Lower shell of a box that carries nine 150 mm wafers in a foam-lined pocket. Heights are from the rim's top face, positions from the box axis.

- The lid's shoulder, 180 mm square with 4.5 mm corners, lands on the rim and brings 30 N from boxes stacked above.
- The lid's lip, 177.2 mm square with 3.1 mm corners, reaches 5 mm below the rim and narrows by 1 degree a side.
- In the middle of each side the lip has a 6 mm wide rib with a bead 0.25 mm high. The bead's crest lies 2.0 to 2.5 mm below the rim and 89.5 mm from the axis. The rim must spring over it and hold it.
- Inside: a floor pad 172 mm square and 5 mm thick, then a 38.1 mm stack that ends at least 3 mm below the rim. At least 10 mm of lining goes round a 152.4 mm square pocket.
- Contents press on the floor with up to 13 N. The base stands on a bench or a flat lid.
- Total height up to 55 mm.
- Cracks visible from outside; -20 to 60 °C.
- Tooling without side actions; 10,000 a year.

Clear ABS, injection moulded, suits 10,000 a year and lets cracks show. The mould parts at the rim and gates in the middle of the underside, where a 5 x 0.4 mm dimple keeps the trimmed gate off the bench. Walls are 2.5 mm with 1 degree of draft, and the floor is 2.2 mm.

Height follows from the contents: 2.2 + 5 + 38.1 + 3.7 mm of cover = 49 mm.

A rebate 5.5 mm deep takes the 5 mm lip, so the lid lands on the rim and not on the lip's end. It leaves a rim 1.2 mm thick, thin enough to spring, with 0.2 mm of play a side and a 0.3 mm lead-in chamfer.

Four grooves, 8 mm wide and 0.25 mm deep, take the beads. They narrow from 1.4 mm tall at the mouth to 0.8 mm at the floor, which lies from 2.0 to 2.8 mm below the rim and takes the bead's 0.5 mm crest. Both flanks lean 40 degrees from the pull, so the upper one springs the rim off the core without side actions. If the grooves widened to 2.0 mm at the floor instead, their upper edge would hook 0.3 mm behind the core and tear when the part strips off. The first mouldings must prove that the part strips off cleanly.

The part in CadQuery (millimetres):

```python
"""Base. The underside is at z = 0 and the rim's top face at z = 49; the box axis is the z axis."""

from math import radians, tan
import cadquery as cq

BOX = 180
BASE_H = 49
CORNER_R = 4.5
EDGE_R = 2
COVE_R = 0.6
WALL = 2.5
PANEL = 2.2  # floor of the base and top of the lid
DRAFT = 1
SLOPE = tan(radians(DRAFT))
DIMPLE_D, DIMPLE_H = 5, 0.4  # the sprue is trimmed to its floor, below the face that stands or is stacked on
RIM = 1.2
REBATE_H = 5.5
ROOT_R = 0.3  # at the roots of rim and lip
RIM_LEAD = 0.3
BEAD = 0.25
BEAD_DROP = 2
HOLD_ANGLE = 40  # of the bead's upper flank, from the pull
FLANK_H = BEAD / tan(radians(HOLD_ANGLE))
GROOVE_W, GROOVE_H = 8, 0.8  # takes the bead in the rebate; height at the groove's floor


def outline(inset=0):
    """Plan of the box at the joint, inset from its outside."""
    return (
        cq.Sketch()
        .rect(BOX - 2 * inset, BOX - 2 * inset)
        .vertices()
        .fillet(CORNER_R - inset)
        .reset()
    )


def catch_plane(rim_z):
    """Section through a catch, with its origin on the face of the rebate, level with the top of the bead's crest."""
    return cq.Plane((BOX / 2 - RIM - BEAD_DROP * SLOPE, 0, rim_z - BEAD_DROP), (1, 0, 0), (0, -1, 0))


def catch_groove():
    """Groove for a bead; it narrows towards its floor, so that the rim springs off the core."""
    return (
        cq.Workplane(catch_plane(BASE_H))
        .polyline([(-BEAD, 2 * FLANK_H), (-BEAD, -GROOVE_H - 2 * FLANK_H), (BEAD, -GROOVE_H), (BEAD, 0)])
        .close()
        .extrude(GROOVE_W / 2, both=True)
    )


rim = cq.Plane((0, 0, BASE_H), (1, 0, 0), (0, 0, -1))
base = (
    cq.Workplane(rim)
    .placeSketch(outline())
    .extrude(BASE_H, taper=DRAFT)
    .faces("<Z")
    .edges()
    .fillet(EDGE_R)
)

# Hollow
hollow = (
    cq.Workplane(rim)
    .placeSketch(outline(WALL))
    .extrude(BASE_H - PANEL, taper=DRAFT)
    .faces("<Z")
    .edges()
    .fillet(COVE_R)
)
base = base.cut(hollow)

# Rebate, its chamfer and its grooves
rebate = (
    cq.Workplane(rim)
    .placeSketch(outline(RIM))
    .extrude(REBATE_H, taper=DRAFT)
    .faces("<Z")
    .edges()
    .fillet(ROOT_R)
)
lead = cq.Workplane(rim).placeSketch(outline(RIM - RIM_LEAD)).extrude(RIM, taper=45)
base = base.cut(rebate).cut(lead)
for angle in (0, 90, 180, 270):
    base = base.cut(catch_groove().rotate((0, 0, 0), (0, 0, 1), angle))

# gate dimple in the underside
dimple = cq.Workplane("XY").circle(DIMPLE_D / 2).extrude(DIMPLE_H, both=True)
result = base.cut(dimple)
```
